- Six of these fill the middle of a folding chair's reclined back; 1,200 a year.
- Each hangs on two 6 mm curved rods. Take the lower one, the hinge rod, as datum; the top rod is 750 mm above it.
- Below the hinge, a seat slat's heel presses on the front face between 45 and 85 mm from the datum. This contact helps to keep the chair open. Allow 2,000 N there in an overload.
- A sitter may put 330 N on one slat, anywhere between the rods.
- Space along the top rod is 28 mm a stick. The sticks draw together towards the front and the top, so at the front of their top ends, 20 mm above the rod, it is only 25.5 mm.
- When the chair folds, the slat tilts a few degrees on its rods, most on the top one.
- It is touched by bare skin and left out in rain and sun.

Two bending cases test the section. A 330 N push midway between the rods gives 330 × 750 / 4 = 62 N·m. The heel is harder: 2,000 N at its far edge, 85 mm below the hinge, gives 170 N·m at the hinge hole. A 25 × 38 mm acacia stick with a 9 mm hole sees 29 MPa there, well within the wood's strength. At 25 mm it also fits the space at the top, with 3 mm to spare on the rod but only 0.5 mm at the front of its top end.

The tail runs 100 mm below the hinge on the centreline. Its end is cut 18.5° off square with the long side in front, so the face that takes the heel reaches 106 mm down, 21 mm past the contact.

The top hole is 10 mm and the hinge hole 9 mm, loose on the 6 mm rods so that the slat can tilt. Long edges are rounded to 2 mm for the sitter's back. The slat is sawn, planed, rounded along its edges, drilled, sanded and oiled. Sanding also takes the sharp edges off both ends.

CAD program (OpenSCAD, mm):

```openscad
// Back slat, lying along x: hinge hole at the origin, top hole at +x, front face at +z.

$fn = 96;

DEPTH = 38;
THICK = 25;
EASE = 2;                   // radius of the long edges
END = 20;                   // hole to a square end
BACK_SPAN = 750;            // hole to hole
BACK_SLAT_TAIL = 100;       // hinge hole to lower end
HOLE = 9;                   // a slack fit, in which a stick can sit askew on its curved rod
TOP_HOLE = 10;              // for the top rod, which curves more tightly
BACK_ANGLE = 17.5;          // back and seat, each to the axis round which the sticks fan out
SEAT_ANGLE = 54;
SLANT = 90 - BACK_ANGLE - SEAT_ANGLE;       // the lower end is cut parallel to the seat slats
span = BACK_SPAN;
tail = BACK_SLAT_TAIL;
hinge_hole = HOLE;
far_hole = TOP_HOLE;
slant = SLANT;

skew = DEPTH / 2 * tan(slant);
eps = 1;

module bar() {
    start = -tail - skew - eps;
    translate([start, 0, 0])
        rotate([90, 0, 90])
            linear_extrude(height = span + END - start)
                offset(r = EASE)
                    square([THICK - 2 * EASE, DEPTH - 2 * EASE], center = true);
}

module lower_end_cut() {
    translate([-tail, 0, 0])
        rotate([0, -slant, 0])
            translate([-DEPTH, -THICK, -DEPTH])
                cube([DEPTH, 2 * THICK, 2 * DEPTH]);
}

module holes() {
    rotate([90, 0, 0])
        cylinder(d = hinge_hole, h = 2 * THICK, center = true);
    translate([span, 0, 0])
        rotate([90, 0, 0])
            cylinder(d = far_hole, h = 2 * THICK, center = true);
}

difference() {
    bar();
    lower_end_cut();
    holes();
}
```
